At each end of a servo motor's rotor pack a plate keeps ten glued magnets from creeping out endways and offers metal that can be taken away to balance the rotor, which turns at 3,000 rpm when rated and at up to 6,000 rpm with less torque. It sits on a 22.04 mm shaft seat against the pack. The magnets' inner faces lie 20.05 from the axis. One end of the pack has five clinch pegs, 2 in diameter and 0.25 high, evenly spaced 15.75 from the axis. At the front, a fixed bore of 42 mm begins 0.7 before the pack, and a circlip in it ends 2.2 before the pack. Yearly need: 40,000, the same piece for both ends.

A steel plate would lead the magnets' field round the pack's ends, so this one is brass C260, which is not magnetic. It is stamped, then bored to 22 mm, because the press fit of 0.04 mm needs a truer hole than a punch leaves.

The outside is 41 mm. That overlaps the magnets' inner faces by 0.45 mm, enough to stop them, and turns inside the 42 mm bore with 0.5 mm all round. At 1.5 mm thick it stays about 0.7 mm from the circlip.

Five holes of 2.6 mm swallow the pack's clinch pegs, so the plate lies flat on the sheets. The front end has no pegs, but holes there do no harm, and one die then serves both ends.

The part in CadQuery (millimetres):

```python
"""Balance plate 80."""

import math
import cadquery as cq

INTERLOCK_ROOM = 2.6
ROTOR_HOLES = 5


class F80:
    """The 80 frame: 2.4 N m at 3,000 rpm, 220 V, 4.5 A; 12 slots, 10 poles."""

    seat_d = 22  # steps of the shaft
    balance_d, balance_thick = 41, 1.5  # the plates stop the magnets, and the front one turns in the mouth of the bearing's seat


def polar(radius, degrees):
    return radius * math.cos(math.radians(degrees)), radius * math.sin(math.radians(degrees))


def rotor_interlocks(f):
    return [polar((f.seat_d + f.balance_d) / 4, 180 + 360 * i / ROTOR_HOLES) for i in range(ROTOR_HOLES)]


f = F80

plate = (
    cq.Workplane("XY")
    .circle(f.balance_d / 2)
    .circle(f.seat_d / 2)
    .pushPoints(rotor_interlocks(f))
    .circle(INTERLOCK_ROOM / 2)
    .extrude(f.balance_thick)
)

result = plate
```
